We need the first reduction gear of a small wheel drive, 200,000 a year. It turns at 1,250 rpm on a fixed 2 mm steel pin, in a greased, closed case.

Heights are measured from the motor's face. The gear is driven by a 12-tooth pinion of module 0.6, profile shift +0.3, between 2.5 and 6.5 mm. It drives a 48-tooth gear of module 0.6, shift −0.3, between 6.6 and 10.2 mm. Both centre distances are 18 mm, and each mesh reduces 4:1. Bosses on case and lid leave 2.8 to 10.6 mm along the pin. The next pin's boss is 5.2 mm across and reaches 6.4 mm.

At a jam the gear passes 36 N mm; in normal running it is about a quarter of that. The drive should be quiet and run without service.

Two sets of teeth must turn together, so wheel and pinion are one acetal moulding. Acetal runs quietly on steel and on its own kind with a little grease.

The ratio and the 18 mm centres fix 48 teeth for the wheel and 12 for the pinion. The shifts mirror the mates: −0.3 on the wheel, +0.3 on the pinion, which thickens the small teeth at their root.

The wheel is 3 mm wide and runs from 3 to 6 mm, so it passes 0.6 mm under the next gear. The pinion is 4.4 mm long and covers the whole 3.6 mm face of its mate. A jam puts 36 / 3.6 = 10 N on a tooth: 10 / (3.6 x 0.6 x 0.3) = 15 MPa.

A ring-shaped recess 1.2 mm deep leaves a 1.8 mm web, close to the thickness under the teeth, so the wheel shrinks evenly. The bore is 2.2 mm, and the gear has 0.4 mm of end play.

The model, in build123d:

```python
"""First gear. z = 0 is the wheel's lower face, 3 mm from the motor's face."""

import math
from functools import cache
from build123d import *

DRAFT = 0.6
FINE = 0.6
PINION = 12
SHIFT = 0.3
BACKLASH = 0.08  # taken off each tooth, in modules
GEAR_BORE = 2.2
WHEEL_TEETH = (48, 48, 42)


def toward(point, distance, angle):
    return point[0] + distance * math.cos(math.radians(angle)), point[1] + distance * math.sin(math.radians(angle))


def posts(points, d, z0, z1, mode=Mode.ADD, angle=DRAFT):
    """Round bosses, d across at z0, that narrow toward z1."""
    high, planes = abs(z1 - z0), [Plane((x, y, z0), (1, 0, 0), (0, 0, math.copysign(1, z1 - z0))) for x, y in points]
    tip = d / 2 - high * math.tan(math.radians(angle))
    add([Solid.make_cone(d / 2, tip, high, at) if angle else Solid.make_cylinder(d / 2, high, at) for at in planes], mode=mode)


def holes(points, d, z0, z1):
    posts(points, d, z0, z1, Mode.SUBTRACT, 0)


def lead_ins(points, d, z, way, size=0.4):
    """Chamfers the mouths of holes at z; way is the side on which the material lies."""
    posts(points, d + 2 * size, z, z + way * (size + 0.1), Mode.SUBTRACT, 45)


@cache
def teeth(module, count, shift=0):
    """A 20 degree involute spur gear's outline, with a tooth on +x."""
    pressure, pitch = math.radians(20), module * count / 2
    base, root, tip = pitch * math.cos(pressure), pitch - module * (1.25 - shift), pitch + module * (min(1 + shift, 1.2))
    involute = lambda angle: math.tan(angle) - angle
    half = (math.pi / 2 + 2 * shift * math.tan(pressure) - BACKLASH) / count + involute(pressure)
    point = lambda r, k, side: toward((0, 0), r, 360 * k / count + side * math.degrees(half - involute(math.acos(min(base / r, 1)))))
    start, edges = max(base, root), []
    flank = (start, (start + tip) / 2, tip)
    for k in range(count):
        edges.append(Edge.make_three_point_arc(*(point(r, k, -1) for r in flank)))
        edges.append(Edge.make_line(point(tip, k, -1), point(tip, k, 1)))
        edges.append(Edge.make_three_point_arc(*(point(r, k, 1) for r in flank[::-1])))
        gap = [point(start, k, 1), *([point(root, k, 1), point(root, k + 1, -1)] if root < base else []), point(start, k + 1, -1)]
        edges += [Edge.make_line(a, b) for a, b in zip(gap, gap[1:])]
    return Face(Wire(edges))


def toothed(module, count, shift, z0, z1):
    extrude(Pos(0, 0, z0) * teeth(module, count, shift), amount=z1 - z0, dir=(0, 0, 1))


CENTRE = [(0, 0)]
FIRST_Z = (3, 6, 10.4)
wheel_teeth = WHEEL_TEETH[0]
wheel_w = FIRST_Z[1] - FIRST_Z[0]
module = FINE
pinion_teeth = PINION
pinion_w = FIRST_Z[2] - FIRST_Z[1]
shift = SHIFT

with BuildPart() as gear:
    toothed(FINE, wheel_teeth, -SHIFT, 0, wheel_w)
    with BuildSketch():
        Circle(FINE * wheel_teeth / 2 - 2.8)
        Circle(3.2, mode=Mode.SUBTRACT)
    extrude(amount=wheel_w - 1.8, mode=Mode.SUBTRACT)
    toothed(module, pinion_teeth, shift, wheel_w, wheel_w + pinion_w)
    holes(CENTRE, GEAR_BORE, 0, wheel_w + pinion_w)
    lead_ins(CENTRE, GEAR_BORE, 0, 1, 0.3)

result = gear.part
```
